Please design one half of a hollow oil-cooling panel. Two identical halves meet face to face; the panel stands upright in still outdoor air.

Datum: the panel's centre. Horizontal header pipes, 88.9 mm in diameter, cross the panel squarely with their axes 875 mm above and below. Each has an oil opening facing the panel, 60 mm across the panel's width and 16 mm along the pipe. Ten 10 mm round bars also cross squarely, 261.5 mm to either side, at heights 0, ±660 and ±834 mm. They must be attached without harming the oil-tight edge.

Panels stand at 45 mm pitch and need 30 mm of air between their main faces. Oil is at 100 kPa and up to 105 °C. Air must rise to the upper pipe and oil drain to the lower. Each half needs 0.85 m² of outer surface and may weigh 10 kg. We need 120,000 a year.

At 120,000 a year this is a pressing, in 1.2 mm DC01. It is symmetric, so one tool makes both halves.

Pressed 4.5 mm deep, a pair is 11.4 mm thick and leaves 33.6 mm of air. Six grooves at 74 mm pitch reach the joint plane, each with about 12 mm of flat floor for spot welds. A flat strip clamped between 5.5 mm spots would see 0.1 × 68.5² / (2 × 1.2²) = 163 MPa; 30° flanks and 2 mm flutes stiffen it, and a pressure test must confirm the result.

The ends slope 8° toward the pipes for venting and draining. Grooves stop short of them, so oil can spread sideways. Round the pipe the sheet rises to 9.5 mm, so a pair opens 19 mm over the 16 mm opening. The saddle's radius is 44.85 mm.

The slope and the opening alone don't vent and drain the panel. Beside the pipe the oil space reaches to 13.5 mm from the level of the pipe's axis, but the opening ends √(44.45² − 30²) = 32.8 mm from it. A pocket of air up to 19 mm high would stay at the top, and as much oil at the bottom. I therefore ask the pipes' designer for a 4 mm hole through the wall on either side of each opening, 62° round the pipe from its middle. The half shell suits these holes: a pair opens about 9 mm there, which keeps them about 2 mm clear of the sheet that is welded to the pipe. Their far edge is 44.45 × cos 62° − 2 × sin 62° = 19.1 mm from the level of the axis, so a pocket just under 6 mm high stays on each side, of less than 0.5 ml.

At each bar the rim turns up into a lip 10 mm high. The bar is welded there, and 5.4 mm of flat rim stays free for the seam.

CAD program (FreeCAD, mm):

```python
"""Half shell. Length along x; rim and groove floors meet the twin shell on z = 0."""

import math
import FreeCAD as App
import Part
from FreeCAD import Vector

CENTRES = 1750
WIDTH = 520
SIDE = 1686  # length of the long edges
SLOPE = 8  # the ends lead air and oil toward the headers
CORNER = 3
SHEET = 1.2
RIM = 12  # land for the seam weld, which runs inside the rods' lips
RIM_EDGE = 0.3  # coined along the trim line
PILLOW_CORNER = 18
DEPTH = 4.5  # half an oil channel
FLANK = 30  # every pressed wall, from the plane of the sheet
BEND = 3  # radii of rim, grooves and flutes, at the middle of the sheet; the mouth's flare has none
CHANNELS = 7
CHANNEL_PITCH = 74
GROOVE_FLOOR = 14  # land for one row of spot welds, 5.5 across at 25 pitch
FLUTE_FLOOR = 4
FLUTE_DEPTH = 2
FLUTE_PITCH = 20
CROSS_PASSAGE = 45  # grooves and flutes stop so far from the panel's end
MOUTH_ROOM = 80  # and the middle ones so far from the header's axis
COLLAR_D = 100  # the mouth is flared round the header
COLLAR_RISE = 5
WELD_GAP = 0.1  # under the rods and at a saddle's root, which sets the centres
SADDLE_GAP = 0.4  # at a saddle's horns, for the scatter of trim and tube
PIPE_D = 88.9
PIPE_R = PIPE_D / 2
ROD_D = 10
ROD_SEAT = 3.5  # each rod lies so deep in the rim
LIP_H = 10  # there the rim is turned up round it, so that its welds have length and keep off the oil seam
LIP_BEND = 0.8  # inside radius
ROD_INNER = 660  # from mid-height
ROD_OUTER = 834
CHANNEL_YS = [(i - (CHANNELS - 1) / 2) * CHANNEL_PITCH for i in range(CHANNELS)]
GROOVE_YS = [y + CHANNEL_PITCH / 2 for y in CHANNEL_YS[:-1]]
FLUTE_YS = [y + s * FLUTE_PITCH / 2 for y in CHANNEL_YS for s in (-1, 1)]
ROD_PLACES = [(s * ((WIDTH + ROD_D) / 2 - ROD_SEAT), z) for s in (-1, 1) for z in (-ROD_OUTER, -ROD_INNER, 0, ROD_INNER, ROD_OUTER)]
UP = Vector(0, 0, 1)


def panel_end(y):
    """From mid-height to the sloping end of a panel, y off its centre line."""
    return SIDE / 2 + (WIDTH / 2 - abs(y)) * math.tan(math.radians(SLOPE))


def rounded_wire(centres, angles, radius, z):
    """Arcs round the centres, each from one angle to the next, joined by their tangents."""
    arcs = [
        Part.makeCircle(radius, Vector(x, y, z), UP, angles[i], angles[i + 1])
        for i, (x, y) in enumerate(centres)
    ]
    edges = []
    for arc, following in zip(arcs, arcs[1:] + arcs[:1]):
        start = arc.valueAt(arc.LastParameter)
        end = following.valueAt(following.FirstParameter)
        edges += [arc, Part.LineSegment(start, end).toShape()]
    return Part.Wire(edges)


def panel_outline(inset, corner, z=0):
    d = inset + corner  # from the panel's edges to the centres of the corners
    y = WIDTH / 2 - d
    back = d / math.cos(math.radians(SLOPE))
    tip, x = panel_end(0) - back, panel_end(y) - back
    centres = [(tip, 0), (x, y), (-x, y), (-tip, 0), (-x, -y), (x, -y)]
    angles = [-SLOPE, SLOPE, 90, 180 - SLOPE, 180 + SLOPE, 270, 360 - SLOPE]
    return rounded_wire(centres, angles, corner, z)


def on_trim_line(edge):
    """Whether an edge lies out at the panel's edge, not at the pressed walls."""
    c = edge.CenterOfMass
    return abs(c.y) > WIDTH / 2 - RIM / 2 or abs(c.x) > panel_end(c.y) - RIM / 2


def pressed_form(skin, margin=0, base=1):
    """All that lies under one face of the half shell: its oil side at skin 0, its air side at skin SHEET."""
    run = 1 / math.tan(math.radians(FLANK))
    grow = skin * math.tan(math.radians(FLANK / 2))
    crest_r, root_r = BEND - SHEET / 2 + skin, BEND + SHEET / 2 - skin
    crest = skin + DEPTH
    mouth = DEPTH + COLLAR_RISE

    def pillow(height):
        inset, corner = RIM - grow, PILLOW_CORNER + grow
        foot = panel_outline(inset, corner, skin)
        top = panel_outline(inset + height * run, corner - height * run, skin + height)
        return Part.makeLoft([foot, top], True, True)

    cone = Part.makeCone(COLLAR_D / 2 + grow + mouth * run, COLLAR_D / 2 + grow, mouth, Vector(CENTRES / 2, 0, skin))
    collar = cone.common(pillow(mouth + 0.5))
    collars = [collar, collar.rotated(Vector(0, 0, 0), UP, 180)]

    form = Part.Face(panel_outline(-margin, CORNER, -base)).extrude(Vector(0, 0, skin + base))
    form = form.fuse(pillow(DEPTH))
    hollows = []
    for ys, land, depth in ((GROOVE_YS, GROOVE_FLOOR, DEPTH), (FLUTE_YS, FLUTE_FLOOR, FLUTE_DEPTH)):
        floor_r = land / 2 - grow
        top_r = floor_r + depth * run
        for y in ys:
            reach = CENTRES / 2 - MOUTH_ROOM if abs(y) < PIPE_R else panel_end(y) - CROSS_PASSAGE
            x = reach - grow - top_r
            centres, angles = [(x, y), (-x, y)], [-90, 90, 270]
            floor = rounded_wire(centres, angles, floor_r, crest - depth)
            top = rounded_wire(centres, angles, top_r, crest)
            hollows.append(Part.makeLoft([floor, top], True, True))
    form = form.cut(hollows).removeSplitter().Solids[0]

    for height, radius in ((DEPTH, crest_r), (DEPTH - FLUTE_DEPTH, root_r), (0, root_r)):
        level = [e for e in form.Edges if abs(e.CenterOfMass.z - skin - height) < 0.01]
        form = form.makeFillet(radius, [e for e in level if not on_trim_line(e)])
    form = form.fuse(collars).removeSplitter()
    if not margin:
        rim = [e for e in form.Edges if abs(e.CenterOfMass.z - skin) < 0.01 and on_trim_line(e)]
        form = form.makeChamfer(RIM_EDGE, rim)
    return form


def lip_pins(skin, height):
    """The forms round which the ten lips are turned up: their rod's side at skin 0, their back at skin SHEET."""
    r, foot = ROD_D / 2 + WELD_GAP + skin, LIP_BEND + SHEET - skin
    sides = Part.makePolygon([
        Vector(r, 0, foot),
        Vector(r, 0, height - skin),
        Vector(0, 0, height - skin),
        Vector(0, 0, -SHEET),
        Vector(r + foot, 0, -SHEET),
        Vector(r + foot, 0, 0),
    ])
    mid = foot * (1 - math.sqrt(0.5))
    bend = Part.Arc(Vector(r + foot, 0, 0), Vector(r + mid, 0, mid), Vector(r, 0, foot)).toShape()
    pin = Part.Face(Part.Wire(sides.Edges + [bend])).revolve(Vector(0, 0, 0), UP, 360)
    return [pin.translated(Vector(z, y, skin)) for y, z in ROD_PLACES]


air_side, backs = pressed_form(SHEET), lip_pins(SHEET, LIP_H)
oil_side, seats = pressed_form(0, margin=ROD_D, base=2), lip_pins(0, LIP_H)
panel = Part.Face(panel_outline(0, CORNER)).extrude(Vector(0, 0, LIP_H))
shell = air_side.fuse([back.common(panel) for back in backs]).removeSplitter()
shell = shell.cut(oil_side)
shell = shell.cut(seats)

# saddles
saddle = Part.makeCylinder(
    PIPE_R + SADDLE_GAP,
    DEPTH + COLLAR_RISE + SHEET + 2,
    Vector(CENTRES / 2 + SADDLE_GAP - WELD_GAP, 0, -1),
)
shell = shell.cut([saddle, saddle.rotated(Vector(0, 0, 0), UP, 180)])

result = shell.removeSplitter()
Part.show(result)
```
